- The arm on a micro servo's output shaft that pulls an aircraft's aileron pushrod.
- Shaft: 28-tooth spline, 3.8 over the tips, 3.45 at the roots, 2.2 long, chamfered at its end. The horn must hold without a screw, yet accept the aircraft kit's 1.7 mm screw from above.
- Pushrod: 0.8 mm wire, at radii 6.5, 9 and 11.5 mm from the shaft axis.
- Worst load: 4.9 N in the outer position, across the arm.
- Room: 4.7 mm upwards from the spline's foot; the case lies 1.1 mm below that foot.
- Outdoors, with knocks on landing. 200,000 a year.

The arm is placed at the top of the hub, which keeps the pushrod well clear of the case. The whole horn is 3.4 mm high, inside the 4.7 mm allowed.

The arm is 0.95 mm thick and tapers from 4.0 to 3.2 mm wide. At the hub's edge, 4.9 N × 8.7 mm = 43 N mm on a 3.8 mm wide section gives 19 MPa. PA6 carries that and bends before it cracks in a knock. A gusset and 1 mm radii ease the arm into the hub.

The splined socket is 0.03 mm smaller than the shaft on diameter, so it grips by itself; I expect 10 to 25 N to press it on. The 5.6 mm hub leaves about 0.9 mm of wall to take the stretch. A 2.0 mm hole and shallow counterbore accept the screw.

Three 1.0 mm holes take the wire. It is injection moulded, parted at the flat top face.

CAD program (FreeCAD, mm):

```python
"""Horn. Origin: the middle of the hub's underside; the arm lies along +x."""

from math import cos, radians, sin, tan
import FreeCAD as App
import Part
from FreeCAD import Vector

DRAFT = 0.5
BLEND_R = 0.2
LIGHT_PRESS = 0.03
SHAFT_D = 3.9
SPLINE_TEETH, SPLINE_TIP_D, SPLINE_ROOT_D, SPLINE_L, SPLINE_LEAD_IN = 28, 3.8, 3.45, 2.2, 0.3
HUB_D, HUB_H, HUB_DRAFT = 5.6, 3.4, 1
COUNTERBORE_D, COUNTERBORE_DEPTH, HUB_HOLE_D = 4.2, 0.3, 2.0
ARM_T, ARM_ROOT_W, ARM_TIP_W, ARM_BLEND_R, GUSSET = 0.95, 4.0, 3.2, 1.0, 0.45
ARM_HOLE_D, ARM_HOLES = 1.0, (6.5, 9.0, 11.5)


def polar(radius, angle):
    return radius * cos(radians(angle)), radius * sin(radians(angle))


def lean(height, angle=DRAFT):
    return height * tan(radians(angle))


def serration(teeth, root_d, tip_d):
    """The section of a spline or straight knurl, with a tooth on +x."""
    tooth = ((root_d / 2, -0.4), (tip_d / 2, -0.1), (tip_d / 2, 0.1), (root_d / 2, 0.4))
    points = [Vector(*polar(radius, (k + part) * 360 / teeth), 0) for k in range(teeth) for radius, part in tooth]
    return Part.Face(Part.makePolygon(points + points[:1]))


under_arm = HUB_H - ARM_T
root_right = Vector(0, -ARM_ROOT_W / 2, under_arm)
tip_right = Vector(ARM_HOLES[-1], -ARM_TIP_W / 2, under_arm)
tip_end = Vector(ARM_HOLES[-1] + ARM_TIP_W / 2, 0, under_arm)
tip_left = Vector(ARM_HOLES[-1], ARM_TIP_W / 2, under_arm)
root_left = Vector(0, ARM_ROOT_W / 2, under_arm)
plan = Part.Wire([
    Part.makeLine(root_right, tip_right),
    Part.Arc(tip_right, tip_end, tip_left).toShape(),
    Part.makeLine(tip_left, root_left),
    Part.makeLine(root_left, root_right),
])
arm = Part.Face(plan).extrude(Vector(0, 0, ARM_T))
arm = arm.fuse(Part.makeCylinder(HUB_D / 2, ARM_T, Vector(0, 0, under_arm))).removeSplitter()
arm = arm.makeFillet(ARM_BLEND_R, [e for e in arm.Edges if HUB_D / 4 < e.CenterOfMass.x < HUB_D / 2])

hub = Part.makeCone(HUB_D / 2 - lean(under_arm, HUB_DRAFT), HUB_D / 2, under_arm)
hub = hub.makeFillet(BLEND_R, [e for e in hub.Edges if e.CenterOfMass.z < 0.01])
horn = arm.fuse(hub).removeSplitter()

# Gusset between arm and hub
gusset = Part.makeCone(HUB_D / 2 - GUSSET, HUB_D / 2 + GUSSET, 2 * GUSSET, Vector(0, 0, under_arm - 2 * GUSSET))
gusset.rotate(Vector(0, 0, 0), Vector(0, 0, 1), 180)  # keeps the cone's seam off the arm side
gusset_w = (ARM_ROOT_W + ARM_TIP_W) / 2
gusset = gusset.common(Part.makeBox(HUB_D, gusset_w, HUB_H, Vector(0, -gusset_w / 2, 0)))
horn = horn.fuse(gusset).removeSplitter()

horn = horn.cut(Part.makeCylinder(HUB_HOLE_D / 2, HUB_H))
horn = horn.cut(Part.makeCylinder(COUNTERBORE_D / 2, COUNTERBORE_DEPTH, Vector(0, 0, HUB_H - COUNTERBORE_DEPTH)))
for x in ARM_HOLES:
    horn = horn.cut(Part.makeCylinder(ARM_HOLE_D / 2, HUB_H, Vector(x, 0, 0)))

# Splined socket with its lead-in; it goes on and off with 10 to 25 N
socket = serration(SPLINE_TEETH, SPLINE_ROOT_D - LIGHT_PRESS, SPLINE_TIP_D - LIGHT_PRESS)
horn = horn.cut(socket.extrude(Vector(0, 0, SPLINE_L)))
horn = horn.cut(Part.makeCone(SHAFT_D / 2, SHAFT_D / 2 - SPLINE_LEAD_IN, SPLINE_LEAD_IN))

result = horn
Part.show(result)
```
